Needed: a seal for a small glass flap through which users fetch single dishes from an incubator. There is no latch. The seal alone holds the flap shut, yet a pull of at most 40 N at its knob must open it.

The flap is a 5 mm pane of 213 x 128 mm with 21.5 mm corners. Shut, it lies flush in a window of 220 x 135 mm with 25 mm corners, in a door of the same thickness, so the gap is 3.5 mm all round. It swings outward on a hinge at its right, whose axis is 4 mm outside the window's edge and 5.5 mm in front of the glass. The hinge's foot on the flap starts 11 mm inside the window's edge, and its knuckles pass 3 mm in front of the glass. Nothing else stops the flap from being pushed inward.

Conditions: 37 °C and humid, 70 % ethanol, 180 °C during sterilising. One per incubator, 1,500 a year.

The seal has to grip the flap's rim, close a 3.5 mm gap and hold by friction, at up to 180 °C. Silicone bears that, and it stretches enough to be stripped off the mould's core and pulled over the pane. I compression mould it as a closed ring.

A channel with a 1 mm web holds the 5 mm pane. It laps 3 mm over the back and 5.5 mm over the front, which stays 2 mm clear of the hinge's foot.

From the rear edge a lip about 1 mm thick leans outward and forward. Free, it stands 0.8 mm beyond the window's edge, so it bends by that much and presses on the glass. I estimate 10 N to open, and up to 36 N if the rubber grips strongly; this is to be tested. The rear edge is bevelled to lead the flap in.

In front, a rim overlaps the door by 3.5 mm and stops the flap flush. It is at most 2 mm high, under the hinge's knuckles.

CAD program (FreeCAD, mm):

```python
"""Flap seal, centred on the window. z = 0 is the back of the glass, and z points to the user.
The section's points are (outward from the window's edge, z)."""

import FreeCAD as App
import Part
from FreeCAD import Vector

GLASS_T = 5
FLAP_W = 220
FLAP_H = 135
FLAP_R = 25
FLAP_GAP = 3.5

FLAP_SEAL = [(-6.5, -1.5), (-2, -1.5), (-0.4, 0), (0.8, 3.5), (0.1, 3.8), (-1.2, 0.6), (1 - FLAP_GAP, 0.6), (1 - FLAP_GAP, GLASS_T), (3.5, GLASS_T), (3.5, GLASS_T + 1), (1, GLASS_T + 2),
             (-9, GLASS_T + 1.5), (-9, GLASS_T), (-FLAP_GAP, GLASS_T), (-FLAP_GAP, 0), (-6.5, 0)]
section = FLAP_SEAL
length = FLAP_W
width = FLAP_H
r = FLAP_R

# corner centres, counterclockwise from the lower right
cx = length / 2 - r
cy = width / 2 - r
centres = [Vector(cx, -cy, 0), Vector(cx, cy, 0), Vector(-cx, cy, 0), Vector(-cx, -cy, 0)]

points = [Vector(length / 2 + u, -cy, z) for u, z in section]
profile = Part.Face(Part.makePolygon(points + [points[0]]))

# each side is extruded, then the profile turns round the next corner
pieces = []
for i in range(4):
    centre = centres[(i + 1) % 4]
    run = centre - centres[i]
    pieces.append(profile.extrude(run))
    profile = profile.translated(run)
    pieces.append(profile.revolve(centre, Vector(0, 0, 1), 90))
    profile = profile.rotated(centre, Vector(0, 0, 1), 90)

result = pieces[0].multiFuse(pieces[1:]).removeSplitter()
Part.show(result)
```
